- Two eyes and a smile that light up blue in a toy robot's black visor; 200,000 a year, cheap, placed by hand.
- Heights are from the floor, widths from the middle.
- The visor is 1.2 mm thick. Its back lies 1.3 mm inside the helmet's surface, which is a superellipse (exponent 2.8, its width drawn in by up to 4% toward the front for draft) with half widths 25.5, 28.5, 29.5, 28.8 and depths 24, 26, 27, 26.6 at heights 151, 157, 166, 175.
- Holes in the visor, 0.1 mm larger all round than these marks: eyes with corners (5.2, 164.6), (13.8, 163), (21.6, 164.8), (14.6, 176), rounded to radii of 1.7, 20, 1.8 and 4.6, and their mirror image; a smile 1.7 wide through (±8, 157.8) and (0, 155.3).
- Behind the visor the helmet has an opening 43.5 wide, from height 153.05 to 174.55, with its corners cut off: it is 0.15 larger all round than an octagon with corners (±10, 153.2), (±21.6, 163), (±21.6, 169.5) and (±16, 174.4), rounded to radii of 3, 2, 2 and 3.
- Two blue LEDs shine from behind, 12.5 to each side at height 168.5.
- No load beyond a child's finger.

Three loose lenses would mean three small pieces to place and glue in every head. One plate behind the visor carries both eyes and the smile, and goes in from behind in one move.

Polystyrene is clear, takes a blue tint and is cheap to mould. The plate is 1.2 mm thick and follows the visor's back, so glue holds it over its whole face. Its outline is an octagon 42.9 mm wide, at least 0.2 mm clear of the helmet's opening on every side.

The marks pass through the visor and end 0.3 mm proud of the helmet's surface, so they catch light from the side and can be felt. They stand up to 2.2 mm deep in the cavity, and little holds the piece on the core: with straight sides it could drag and stay behind. So both have 1 degree of draft: the marks narrow toward the front and the plate's edge toward the back.

The face is curved, so the draft takes more from some places than from others. Each eye has its full size just behind its outer end. Its inner end reaches 7.1 mm further forward, where the draft takes 7.1 x 0.0175 = 0.12 mm a side. The eyes so have 0.11 to 0.22 mm of play in the visor's holes. The smile lies flatter: it has 0.11 to 0.15 mm, and is 1.6 mm wide at its front.

The core forms the back and the plate's edge, and the cavity forms eyes and smile. The gate is at the plate's side, where the visor hides its scar.

CAD program (CadQuery, mm):

```python
"""Face lens."""

import math
import cadquery as cq

RIB = 1.2
DRAFT = 1
HEAD_ROWS = ((144.8, 11, 10.5), (147.5, 21, 20.5), (151, 25.5, 24), (157, 28.5, 26), (166, 29.5, 27), (175, 28.8, 26.6),
             (183, 26.8, 24.8), (189, 23.6, 22), (194, 18.8, 17.6), (198, 11.8, 11), (200, 3, 2.8))
HEAD_FULL = 2.8
VISOR_SUNK = 1.3
EYE = ((5.2, 164.6, 1.7), (13.8, 163, 20), (21.6, 164.8, 1.8), (14.6, 176, 4.6))
MOUTH, MOUTH_WIDTH = ((-8, 157.8), (0, 155.3), (8, 157.8)), 1.7
EYES_Z, MOUTH_Z = 20, 23.5  # where they have their full size: just behind the plate's front, so that draft only adds play
FACE = ((-10, 153.2, 3), (10, 153.2, 3), (21.6, 163, 2), (21.6, 169.5, 2),
        (16, 174.4, 3), (-16, 174.4, 3), (-21.6, 169.5, 2), (-21.6, 163, 2))  # the face lens's plate


def outline(corners, grow=0, z=0):
    """The closed wire through corners that run anticlockwise, moved outward by grow."""
    points, arcs = [cq.Vector(x, y, 0) for x, y, _ in corners], []
    for k, (*_, r) in enumerate(corners):
        come, go = (points[k] - points[k - 1]).normalized(), (points[(k + 1) % len(points)] - points[k]).normalized()
        turn = math.atan2(come.cross(go).z, come.dot(go))
        outward = cq.Vector(come.y + go.y, -come.x - go.x, 0).normalized()
        corner = points[k] + outward * (grow / math.cos(turn / 2))
        r += grow
        back = r * math.tan(turn / 2)
        arcs.append((corner - come * back, corner - outward * (r / math.cos(turn / 2) - r), corner + go * back))
    start, middle, end = arcs[0]
    wire = cq.Workplane("XY", origin=(0, 0, z)).moveTo(start.x, start.y).threePointArc(middle, end)
    for start, middle, end in arcs[1:]:
        wire = wire.lineTo(start.x, start.y).threePointArc(middle, end)
    return wire.close().val()


def prism(corners, z0, z1, draft=DRAFT):
    """An outline drawn from z0 to z1. It narrows on the way by the draft."""
    narrow = abs(z1 - z0) * math.tan(math.radians(draft))
    return cq.Workplane(obj=cq.Solid.makeLoft([outline(corners, 0, z0), outline(corners, -narrow, z1)], True))


def stations(rows, inset):
    """Evenly spaced sections (y, half width, depth) on a smooth curve through the rows, moved square to the surface by inset."""
    steps = [math.hypot(b[0] - a[0], b[1] - a[1]) for a, b in zip(rows, rows[1:])]
    rates = [[(v - u) / h for u, v in zip(a, b)] for a, b, h in zip(rows, rows[1:], steps)]
    slopes = [[(p * k + q * h) / (h + k) for p, q in zip(a, b)] for a, b, h, k in zip(rates, rates[1:], steps, steps[1:])]
    slopes = [[1.5 * p - q / 2 for p, q in zip(rates[0], slopes[0])], *slopes, [1.5 * p - q / 2 for p, q in zip(rates[-1], slopes[-1])]]
    count = len(rows) * 3 // 2
    for i in range(count + 1):
        t, k = sum(steps) * i / count, 0
        while k < len(steps) - 1 and t > steps[k]:
            t, k = t - steps[k], k + 1
        h, t = steps[k], t / steps[k]
        cubics = [(a, p * h, 3 * (b - a) - (2 * p + q) * h, 2 * (a - b) + (p + q) * h)
                  for a, b, p, q in zip(rows[k], rows[k + 1], slopes[k], slopes[k + 1])]
        y, half, depth = (a + t * (b + t * (c + t * d)) for a, b, c, d in cubics)
        dy, dx, dz = (b + t * (2 * c + 3 * t * d) for _, b, c, d in cubics)
        swell = (dx + dz) / 2
        shift = inset * swell / math.hypot(dy, swell)
        wide, deep = ((shift * rate - inset * math.hypot(dy, rate)) / dy for rate in (dx, dz))
        yield y + shift, half + wide, depth + deep


def skin(rows, full, inset, lean=0.04):
    """Half of a smooth body along Y, inset from its outer surface. full: 2 is an ellipse, 3 nearly square.
    Its walls lean in from the parting for draft, and it reaches a little past the parting."""
    past, wires = 0.6 + inset / 8, []
    turns = [k * math.pi / 12 for k in range(13)]
    unit = []
    for t in turns:
        size = (abs(math.cos(t)) ** full + abs(math.sin(t)) ** full) ** (1 / full)
        unit.append((math.cos(t) / size, math.sin(t) / size))
    for y, half, depth in stations(rows, inset):
        high = depth + past
        points = [cq.Vector(half * u * (1 - lean * v), y, high * v - past) for u, v in unit]
        ends = [cq.Vector(-lean * half, 0, way * high) for way in (1, -1)]
        wires.append(cq.Wire.assembleEdges([
            cq.Edge.makeSpline(points, tangents=ends, parameters=turns, scale=False),
            cq.Edge.makeLine(points[-1], points[0]),
        ]))
    return cq.Workplane(obj=cq.Solid.makeLoft(wires))


def head_skin(inset):
    return skin(HEAD_ROWS, HEAD_FULL, inset)


def smile(width, z):
    """The mouth's closed wire: a band of the given width along its arc, with round ends."""
    (_, low), (x, y) = MOUTH[1:]
    radius = (x ** 2 + (y - low) ** 2) / (2 * (y - low))
    w = width / 2
    dx, dy = w * x / radius, w * (y - low - radius) / radius
    return (
        cq.Workplane("XY", origin=(0, 0, z))
        .moveTo(-x - dx, y + dy)
        .threePointArc((0, low - w), (x + dx, y + dy))
        .threePointArc((x - dy, y + dx), (x - dx, y - dy))
        .threePointArc((0, low + w), (-x + dx, y - dy))
        .threePointArc((-x + dy, y + dx), (-x - dx, y + dy))
        .close()
        .val()
    )


def face_marks(eyes_z, mouth_z, front):
    """Two eyes and the smile, which narrow toward the front for draft."""
    narrow = (front - mouth_z) * math.tan(math.radians(DRAFT))
    mouth = cq.Solid.makeLoft([smile(MOUTH_WIDTH, mouth_z), smile(MOUTH_WIDTH - 2 * narrow, front)], True)
    return prism(EYE, eyes_z, front).mirror("YZ", union=True).union(cq.Workplane(obj=mouth))


def face_front():
    """The face lens's plate with the eyes and smile that stand through the visor."""
    return head_skin(VISOR_SUNK).union(head_skin(-0.3).intersect(face_marks(EYES_Z, MOUTH_Z, 40)))


def face_pocket():
    """The plate's outline from in front of the marks to its back, toward which it narrows for draft."""
    return prism(FACE, 28, 12).cut(head_skin(VISOR_SUNK + RIB))


result = face_front().intersect(face_pocket())
```
